The fixed housing in which a manipulator's upright spindle turns. Heights are from the upper face of the flange that carries the hub.

- Flange: bore 170, from −30 to 0. Under it a register of 170, 20 deep, must centre the hub on the column.
- Two taper roller bearings 90 × 140 × 32, with the backs of their inner rings at 6 and 282, facing outward. Their outer rings need shoulders.
- A brake disc's collar, bore 176.2 and 25 thick, has its upper face at 237; the disc above it has the same bore.
- On top, at 288: a seal cap with a 139.9 spigot and six M6 screws on a 158 circle.
- At the foot: a seal of 140 outside and 13 wide, and an M4 screw at radius 77.5 that stops an air union from turning.
- Load: 11 kN m of tilting, or 40 kN on each bearing.
- Indoors, dusty; 60 a year.

Two bearing seats must stay in line although a flange and a collar are fixed to the outside. The hub is therefore turned from S355 tube, which welds well, and its seats are ground only after welding.

Outside it is 180, stepped to 176 from height 212 up. The collar rests on that step. The foot is a 169.9 spigot down to −42, so it passes through the flange and enters the register by 12.

Inside, both seats are 139.94, a light press for the outer rings. They end at shoulders of 126 bore, at 38 and 250. Grooves 2.5 wide let the grinding wheel run out there. The lower seat's bore runs on to the foot and takes the seal.

The weakest section is the lower groove, 180 over 140.8: 11 kN m / 358,000 mm³ = 31 MPa. Six M6 threads, 15 deep, lie in the middle of the top wall.

The model, in build123d:

```python
"""Slew hub."""

import math
from build123d import *

PITCH = {4: 0.7, 5: 0.8, 6: 1, 8: 1.25, 10: 1.5, 12: 1.75, 16: 2, 20: 2.5}
SPIGOT_PLAY = 0.1
SEAT_PRESS = 0.06
SEAT_RELIEF = (2.5, 0.4)
SLEW_BEARING, SLEW_SEATS = (90, 140, 32, 24), (6, 282)  # ISO 355 32018 X, and where the cones' backs lie
SLEW_HUB_D = 180
SLEW_NECK_D = 176
SLEW_HUB_TOP = 288
SLEW_DISC_Z = 237
SLEW_SPIGOT_D, SLEW_HUB_FOOT, SLEW_HUB_BORE, SLEW_CAP_CIRCLE = 170, -42, 126, 158
SLEW_COLLAR = (260, 25)
SLEW_UNION_ARM = 77.5
DOWN = (Align.CENTER, Align.CENTER, Align.MAX)
SUB = Mode.SUBTRACT


def sin(angle):
    return math.sin(math.radians(angle))


def cos(angle):
    return math.cos(math.radians(angle))


def ring(circle, count, start=0):
    return [(circle / 2 * cos(start + k * 360 / count), circle / 2 * sin(start + k * 360 / count)) for k in range(count)]


def broken(profile):
    """The (radius, z) points of a profile of (diameter, z) or (diameter, z, chamfer)."""
    corners, points = [Vector(p[0] / 2, p[1]) for p in profile], []
    for k, (corner, given) in enumerate(zip(corners, profile)):
        if len(given) > 2:
            points += [corner + (other - corner).normalized() * given[2] for other in (corners[k - 1], corners[(k + 1) % len(corners)])]
        else:
            points.append(corner)
    return [(p.X, p.Y) for p in points]


def section(profile):
    """The half section of a round piece, to be revolved about Z."""
    with BuildSketch(Plane.XZ) as half:
        Polygon(*broken(profile), align=None)
    return half.sketch


def blind(d, depth):
    Cylinder(d / 2, depth, align=DOWN, mode=SUB)


def tapped(d, depth):
    """A blind thread with its core hole three pitches deeper."""
    blind(d, depth)
    blind(round(d - PITCH[d], 1), depth + 3 * PITCH[d])


def on(z, points):
    return Locations(*[(x, y, z) for x, y in points])


def seats(bearing, backs, bore, foot, top, between=()):
    """The inside of a hub, from top to foot: two bearing seats with a shoulder each."""
    outside, width = bearing[1] - SEAT_PRESS, bearing[2]
    low, high = backs[0] + width, backs[1] - width
    return [(outside, top, 1), (outside, high), (bore, high), *between, (bore, low), (outside, low), (outside, foot, 1)]


def reliefs(bearing, backs):
    """The grooves into which the grinding wheel runs out, as (diameter, from, to)."""
    d, low, high = bearing[1] + 2 * SEAT_RELIEF[1], backs[0] + bearing[2], backs[1] - bearing[2]
    return [(d, low - SEAT_RELIEF[0], low), (d, high, high + SEAT_RELIEF[0])]


def relieve(grooves):
    for d, start, end in grooves:
        with Locations((0, 0, end)):
            blind(d, end - start)


SLEW_RELIEFS = reliefs(SLEW_BEARING, SLEW_SEATS)
SLEW_COLLAR_Z = SLEW_DISC_Z - SLEW_COLLAR[1]
SLEW_HUB = [
    (SLEW_SPIGOT_D - SPIGOT_PLAY, SLEW_HUB_FOOT, 1), (SLEW_SPIGOT_D - SPIGOT_PLAY, 0), (SLEW_HUB_D, 0), (SLEW_HUB_D, SLEW_COLLAR_Z),
    (SLEW_NECK_D, SLEW_COLLAR_Z), (SLEW_NECK_D, SLEW_HUB_TOP, 1), *seats(SLEW_BEARING, SLEW_SEATS, SLEW_HUB_BORE, SLEW_HUB_FOOT, SLEW_HUB_TOP)]

with BuildPart() as part:
    revolve(section(SLEW_HUB), Axis.Z)
    relieve(SLEW_RELIEFS)
    with on(SLEW_HUB_TOP, ring(SLEW_CAP_CIRCLE, 6)):
        tapped(6, 15)
    with Locations(Pos(SLEW_UNION_ARM, 0, SLEW_HUB_FOOT) * Rot(180, 0, 0)):
        tapped(4, 11)

result = part.part
```
